A round-based mobile robot has a soft bumper at front and rear. This part backs the bumper and holds the lower edge of the plastic band above it. Radii are from the robot's vertical axis, heights from the ground, angles from straight ahead.

- Stands on a steel floor plate, top at 25 mm, edge radius 269. Notches in that edge at ±26°, each 4.1° wide, can locate it.
- Bumper: tongues 20 mm wide run straight fore and aft, centred 79.7, 148 and 200.5 mm to each side, at heights 25–29 and 61–65. They must pass through.
- Contact strip: lies against radius 269, heights 36–54, to ±48°. Its plug, 12.2 x 6.9 mm, points inward at 32° left, height 45.
- Band: inner radius 269, one radial M4 screw at ±42°, height 78. A blow on the band brings 125 N inward at each.
- Pin heads behind reach out to radius 263.
- 1,600 a year, indoors.

Only 6 mm of depth is free between the pin heads and the band, and the part must follow a 269 mm radius. A strip of 4 mm S235, laser-cut flat with all its openings and then rolled, fits between radii 265 and 269. It is welded to the floor plate, with two feet 3.5 mm deep in the notches.

The strip runs to ±55° and up to 70 mm, past the outermost tongues and the contact strip. The tongues run straight while the strip curves, so each slot is widened to let a 20.6 mm width through both faces. The lower slots are open at the bottom; the upper ones leave 4.7 mm of steel above them. A window 12 mm high and 5° wide passes the plug.

Only the band's screws need more height, so two tabs rise to 88 mm there, tapped M4. Each is about 28 mm wide. The band's push bends the strip most at its foot: 125 N x 53 mm = 6.6 N m, which the 39 mm of steel between two lower slots carries at about 64 MPa.

The part in FreeCAD (millimetres):

```python
"""Bumper rail. A rolled strip, with two tabs for the band's screws, slots for the bumper and a window for the contact strip's lead."""

import math
import FreeCAD as App
import Part
from FreeCAD import Vector

ORIGIN = Vector(0, 0, 0)
UP = Vector(0, 0, 1)


def polar(radius, *degrees):
    return [(radius * math.cos(math.radians(a)), radius * math.sin(math.radians(a))) for a in degrees]


BASE_R = 272
COVER_WALL = 3
BAND_INNER = BASE_R - COVER_WALL
BAND_SCREW_ANGLE, BAND_SCREW_Z = 42, 78
BUMPER_LOW, BUMPER_HIGH, BUMPER_WALL = 25, 65, 4
BUMPER_Z, BUMPER_LEAD_ANGLE = (BUMPER_LOW + BUMPER_HIGH) / 2, 32
TONGUE_ANGLES = (18, 35, 51)
TONGUE_WIDTH = 20
TONGUE_PLAY = 0.3
BUMPER_PIN_R = 258
BUMPER_PINS = polar(BUMPER_PIN_R, *(90 + side * angle for angle in TONGUE_ANGLES for side in (-1, 1)))
FLOOR_Z, FLOOR_T = 20, 5
FLOOR_TOP = FLOOR_Z + FLOOR_T
TAB_DEPTH = 3.5
RAIL_FEET = (26, -26)
RAIL_FOOT_ANGLE = 4
RAIL_T, RAIL_TOP, RAIL_ANGLE, RAIL_TAB_ANGLE, RAIL_TAB_TOP = 4, 70, 55, 6, 88
RAIL_WINDOW_ANGLE, RAIL_WINDOW_HEIGHT = 5, 12


def arc_strip(radii, heights, middle, span):
    """A strip round the base's axis, its middle so many degrees to the left of straight ahead."""
    corners = [
        Vector(radii[0], 0, heights[0]),
        Vector(radii[1], 0, heights[0]),
        Vector(radii[1], 0, heights[1]),
        Vector(radii[0], 0, heights[1]),
    ]
    profile = Part.Face(Part.makePolygon(corners + corners[:1]))
    return profile.revolve(ORIGIN, UP, span).rotated(ORIGIN, UP, 90 + middle - span / 2)


def about(middle, length):
    return middle - length / 2, middle + length / 2


def tongue_slots():
    """Heights, middle angle and span of each opening that lets a tongue of the bumper straight through the rail."""
    for x, _ in BUMPER_PINS:
        edges = [math.degrees(math.asin(edge / radius)) for edge in about(-x, TONGUE_WIDTH + 2 * TONGUE_PLAY) for radius in (BAND_INNER - RAIL_T, BAND_INNER)]
        for low in (BUMPER_LOW, BUMPER_HIGH - BUMPER_WALL):
            yield (low - TONGUE_PLAY, low + BUMPER_WALL + TONGUE_PLAY), (min(edges) + max(edges)) / 2, max(edges) - min(edges)


radii = (BAND_INNER - RAIL_T, BAND_INNER)
rail = arc_strip(radii, (FLOOR_TOP, RAIL_TOP), 0, 2 * RAIL_ANGLE)
tabs = [arc_strip(radii, (RAIL_TOP, RAIL_TAB_TOP), side * BAND_SCREW_ANGLE, RAIL_TAB_ANGLE) for side in (1, -1)]
feet = [arc_strip(radii, (FLOOR_TOP - TAB_DEPTH, FLOOR_TOP), angle, RAIL_FOOT_ANGLE) for angle in RAIL_FEET]
rail = rail.multiFuse(tabs + feet).removeSplitter()

window = arc_strip((radii[0] - 1, BASE_R), (BUMPER_Z - RAIL_WINDOW_HEIGHT / 2, BUMPER_Z + RAIL_WINDOW_HEIGHT / 2), BUMPER_LEAD_ANGLE, RAIL_WINDOW_ANGLE)
slots = [arc_strip((radii[0] - 1, BASE_R), *slot) for slot in tongue_slots()]
screw_hole = Part.makeCylinder(2, 8, Vector(0, BASE_R, BAND_SCREW_Z), Vector(0, -1, 0))
screw_holes = [screw_hole.rotated(ORIGIN, UP, side * BAND_SCREW_ANGLE) for side in (1, -1)]

result = rail.cut([window] + slots + screw_holes)
Part.show(result)
```
